A servo motor needs its shaft: 60,000 a year, up to 6000 rpm. All sizes are in mm, with z rearwards from the motor's mounting face.
1. Output: 19 h6 from z −35 to −5.5, key 6 x 6 x 25 starting 2 from the tip, M6 thread 20 deep.
2. A seal lip for a 20 mm shaft runs between z −3.2 and 1.8, in oil.
3. Front bearing, bore 20, z 5.5 to 17.5, pressed on from the front. Rear bearing, bore 15, z 74.5 to 85.5, with a 1 mm circlip behind.
4. Rotor stack, bore 21.97, z 23.7 to 66.1, pressed on from the rear. Its laminations, z 26 to 63.8, have an inward tab 4 wide and 1.2 high; the 2.28 thick plate at each end has none.
5. Encoder hub seated at z 88: bore 8.01, 3.6 deep, central M3 screw.
6. Loads: 392 N radial at z −30, 147 N axial, 8.4 N m.

Bending peaks at the front bearing's centre: 392 N × 41.5 mm on a 20 mm section gives 21 MPa. C45 carries that easily, and it can be hardened where the seal runs. The shaft is turned from bar, keywayed, induction hardened at the track and ground on its seats. The track is plunge-ground too, since the fine spiral that turning leaves could pump oil past the lip.

The diameters step so that each piece passes the seats before its own. The seal's track is 19.9 mm, and the front bearing slides over it to a 20.01 mm journal and stops at a 25 mm collar. The rotor comes from the other end onto a 22 mm seat.

The groove for the lamination tabs is 4.1 mm wide, with its floor 9.6 mm from the axis. It therefore runs out through the 20 mm neck behind, and the tabs can enter. Undercuts 1.3 mm wide at the ground shoulders let bearings and hub seat square.

The part in build123d (millimetres):

```python
"""Shaft."""

import math
from build123d import *

WAVE_AT = 3.5
WAVE = (35, 41.6, 0.5, 2)  # bore, outside, sheet, working height
FRONT_BEARING = (20, 42, 12, 27)  # 6004: bore, outside, width, outside of the inner ring
FRONT_BEARING_AT = WAVE_AT + WAVE[3]
REAR_BEARING = (15, 35, 11, 21.4)  # 6202
REAR_BEARING_AT = 74.5
CORE_AT = 26
SHAFT_D = 18.994  # 19 h6
SHAFT_OUT = 35
SHAFT_USABLE = 29.5
KEY = (6, 6, 25)  # DIN 6885 A
KEY_AT = 2 - SHAFT_OUT + KEY[2] / 2
KEY_FLOOR = 6  # from the axis
TIP_THREAD = 20  # M6
TRACK_D, TRACK_END = 19.9, 4  # DIN 3760: within 20 h11 under the seal's lip; the bearing passes it without touching
JOURNAL_GRIP = 0.01  # m5
COLLAR_D = 25
CORE_SEAT_D = 22
CORE_SEAT_END = 67.5
TAB_GROOVE = (4.1, 1.4)
TAB_GROOVE_END = REAR_BEARING_AT  # it runs out through the neck, over which the tabs come in
REAR_NECK_D = 20
CIRCLIP = (14.3, 1, 1.1)  # DIN 471 15 x 1: groove, ring, groove's width
HUB_AT = 88
HUB_SEAT_D = 8
HUB_SEAT_L = 3.3
HUB_THREAD = 7  # M3
UNDERCUT = (1.3, 0.25)  # at ground shoulders: wide, deep
PLATE_T = 2.28
COLLAR_END = CORE_AT - PLATE_T
HEAD = (Align.CENTER, Align.CENTER, Align.MAX)


def tan(degrees):
    return math.tan(math.radians(degrees))


def half_section(points, radius=0, rounded=()):
    """A face of (r, z) points to revolve about z; the corners at the places in rounded get a radius."""
    with BuildSketch(Plane.XZ) as section:
        Polygon(*points, align=None)
        if rounded:
            fillet([section.vertices().sort_by_distance((*points[k], 0))[0] for k in rounded], radius)
    return section.sketch


def drill_hole(d, depth, core, drilled):
    """A hole that goes down from z = 0: d across to depth, then the drill's core size to drilled, and its point."""
    with BuildPart() as hole:
        steps = [(d / 2, -depth), (core / 2, -depth)] if core < d else []
        revolve(half_section([(0, 0), (d / 2, 0), *steps, (core / 2, -drilled), (0, -drilled - core / 2 / tan(70))]), Axis.Z)
    return hole.part


COLLAR_AT = FRONT_BEARING_AT + FRONT_BEARING[2]
SHAFT_END = HUB_AT + HUB_SEAT_L
CIRCLIP_AT = REAR_BEARING_AT + REAR_BEARING[2]
SHAFT_STEPS = [  # diameter, from, to
    (SHAFT_D, -SHAFT_OUT, SHAFT_USABLE - SHAFT_OUT), (TRACK_D, SHAFT_USABLE - SHAFT_OUT, TRACK_END), (FRONT_BEARING[0] + JOURNAL_GRIP, TRACK_END, COLLAR_AT),
    (COLLAR_D, COLLAR_AT, COLLAR_END), (CORE_SEAT_D, COLLAR_END, CORE_SEAT_END), (REAR_NECK_D, CORE_SEAT_END, REAR_BEARING_AT),
    (REAR_BEARING[0] + JOURNAL_GRIP, REAR_BEARING_AT, HUB_AT), (HUB_SEAT_D - 0.01, HUB_AT, SHAFT_END)]
UNDERCUTS = [(FRONT_BEARING[0], COLLAR_AT - UNDERCUT[0]), (CORE_SEAT_D, COLLAR_END), (REAR_BEARING[0], REAR_BEARING_AT), (HUB_SEAT_D, HUB_AT)]
SHAFT_CHAMFER, SEAL_LEAD = 0.4, 1


def shaft_profile(steps):
    """(r, z) along those steps, with a chamfer on each outside corner."""
    points = []
    for k, (d, start, end) in enumerate(steps):
        before, after = steps[k - 1][0] if k else 0, steps[k + 1][0] if k + 1 < len(steps) else 0
        if k in (1, 2):  # the slopes that the seal's lip and the bearing ride up
            points += [(d / 2, start + SEAL_LEAD)]
        else:
            points += [(d / 2 - SHAFT_CHAMFER, start), (d / 2, start + SHAFT_CHAMFER)] if d > before else [(d / 2, start)]
        points += [(d / 2, end - SHAFT_CHAMFER), (d / 2 - SHAFT_CHAMFER, end)] if d > after else [(d / 2, end)]
    return points


with BuildPart() as shaft:
    revolve(half_section([(0, -SHAFT_OUT), *shaft_profile(SHAFT_STEPS), (0, SHAFT_END)]), Axis.Z)
    with BuildSketch(Plane.XZ):
        with Locations(*[(d / 2 - UNDERCUT[1], z) for d, z in UNDERCUTS]):
            Rectangle(1, UNDERCUT[0], align=Align.MIN)
        with Locations((CIRCLIP[0] / 2, CIRCLIP_AT)):
            Rectangle(1, CIRCLIP[2], align=Align.MIN)
    revolve(axis=Axis.Z, mode=Mode.SUBTRACT)
    with BuildSketch(Plane.XZ.offset(-KEY_FLOOR)):
        with Locations((0, KEY_AT)):
            SlotOverall(KEY[2], KEY[0], rotation=90)
    extrude(amount=-KEY[1], mode=Mode.SUBTRACT)
    with BuildSketch(Plane.XZ.offset(TAB_GROOVE[1] - CORE_SEAT_D / 2)):
        SlotCenterPoint((0, (CORE_AT + TAB_GROOVE_END) / 2), (0, CORE_AT), TAB_GROOVE[0])
    extrude(amount=-KEY[1], mode=Mode.SUBTRACT)
    with Locations(Location((0, 0, -SHAFT_OUT), (180, 0, 0))):
        add(drill_hole(6, TIP_THREAD, 5, TIP_THREAD + 3), mode=Mode.SUBTRACT)
        Cone(2.5, 3.5, 1, align=HEAD, mode=Mode.SUBTRACT)
    with Locations((0, 0, SHAFT_END)):
        add(drill_hole(3, HUB_THREAD, 2.5, HUB_THREAD + 2), mode=Mode.SUBTRACT)
        Cone(1.25, 2, 0.75, align=HEAD, mode=Mode.SUBTRACT)

result = shaft.part
```
